The swinging jib of a sack manipulator turns on a fixed stub axle on top of its column. Design that axle. Heights are from the top face of the column's cap.

- The cap is 19 mm thick with a 75 mm bore. Round the bore is a recess 8 mm deep and 84 mm across at its floor, with a 45 degree side.
- Lip seal, 75 mm bore: 9 to 17 mm.
- Lower tapered bearing, 65 mm bore, 17 mm wide: it rests on the axle at 19 mm.
- Upper tapered bearing, 55 mm bore, 23 mm wide: its top face is at 140 mm. A 6 mm cap and a 17 mm nut, M55 x 2, press on it and set the play.
- A 10 mm air hose comes up from the column to a rotary union, G1/2, on top.
- At every sack the jib pushes sideways at about 75 mm, with 15.5 kN, or with 9 kN and a tilting moment of 0.9 kN m at right angles to it.

Everything here is round and coaxial, so it is turned from S355, which also welds well into the cap. Both seats, the seal track and the thread are cut in one chucking and run true to each other.

An 82 mm collar sits on the recess's floor and sets the height. The recess is filled with weld up to the collar's top edge. The 75 mm shank goes right through the cap and stands out 18 mm below, with room for a second fillet. Two welds that far apart share the bending.

The lower seat ends in a 1 mm fillet. There 15.5 kN at 56 mm makes 0.87 kN m, 32 MPa on 26.9 cm³. The second case gives 38.

Both seats are 0.02 mm under size, so the inner rings slide when the nut sets them. Between them the axle is relieved to 64 mm and tapers to the upper seat. A 16 mm bore passes the hose, and opens into the union's thread.

CAD program (CadQuery, mm):

```python
"""Spindle. Stub axle: both cones slide on it, the M55 x 2 nut sets them, and the hose comes up its bore to the G1/2 of the air swivel.
It is welded into the cap before that goes on the pipe: the groove is filled to the collar's top edge, and a 14 mm fillet runs round the shank underneath."""

from math import radians, tan
import cadquery as cq

T19 = 19.05
DRILL_POINT = 140
SEAT_FIT = 0.02
G12 = (20.96, 1.814)
COLUMN_TOP = 2190
SWING_BEARING, TOP_BEARING = (65, 90, 17), (55, 90, 23)
SWING_HUB_Z = 2199
SWING_HUB_L = 131
SWING_SEAL = (75, 90, 8)
SWING_SEAT_Z = SWING_HUB_Z + SWING_SEAL[2] + 2
SPINDLE_COLLAR = 82
SPINDLE_SHANK = 75
SPINDLE_BORE = 16
SPINDLE_FILLET = 1
SPINDLE_GROOVE = 8
SPINDLE_TAIL = 18
SWIVEL_TAP, SWIVEL_CORE = 16, 19.05
SPINDLE_SEAT = SWING_SEAT_Z - COLUMN_TOP
SPINDLE_THREAD = SWING_HUB_Z + SWING_HUB_L - COLUMN_TOP
DUST_CAP_H, LOCK_NUT_H = 6, 17
SPINDLE_TOP = SPINDLE_THREAD + DUST_CAP_H + LOCK_NUT_H + 4


def half_section(*points):
    """A turned piece's half section, as (radius, z)."""
    return cq.Workplane("XZ").polyline(points).close()


def drilled(d, depth):
    """What a drill takes out below z = 0, with its point."""
    return half_section(
        (0, 0), (0, -depth - d / 2 / tan(radians(DRILL_POINT / 2))), (d / 2, -depth), (d / 2, 0)
    ).revolve(360, (0, 0), (0, 1))


lower, upper = ((bearing[0] - SEAT_FIT) / 2 for bearing in (SWING_BEARING, TOP_BEARING))
shank, seal, waist, low = SPINDLE_SHANK / 2 - 0.05, SWING_SEAL[0] / 2, SWING_BEARING[0] / 2 - 0.5, -T19 - SPINDLE_TAIL
major, lower_end, upper_start = TOP_BEARING[0] / 2, SPINDLE_SEAT + SWING_BEARING[2] + 1, SPINDLE_THREAD - TOP_BEARING[2] - 3

spindle = half_section(
    (0, low), (shank - 1, low), (shank, low + 1), (shank, -SPINDLE_GROOVE), (SPINDLE_COLLAR / 2, -SPINDLE_GROOVE), (SPINDLE_COLLAR / 2, 5), (seal, 5),
    (seal, SPINDLE_SEAT - 2), (seal - 1, SPINDLE_SEAT), (lower, SPINDLE_SEAT), (lower, lower_end), (waist, lower_end + 3),
    (waist, upper_start - 15), (upper, upper_start), (upper, SPINDLE_THREAD), (major, SPINDLE_THREAD + 1), (major, SPINDLE_TOP - 1.5), (major - 1.5, SPINDLE_TOP), (0, SPINDLE_TOP)
).revolve(360, (0, 0), (0, 1))
spindle = spindle.edges(cq.selectors.BoxSelector(
    (-lower - 1, -lower - 1, SPINDLE_SEAT - 0.1), (lower + 1, lower + 1, SPINDLE_SEAT + 0.1), boundingbox=True
)).fillet(SPINDLE_FILLET)
spindle = (
    spindle.faces(">Z").workplane(origin=(0, 0, SPINDLE_TOP))
    .cboreHole(SPINDLE_BORE, G12[0], SWIVEL_TAP)
    .cut(drilled(SWIVEL_CORE, SWIVEL_TAP + 5).translate((0, 0, SPINDLE_TOP)))
)

result = spindle
```
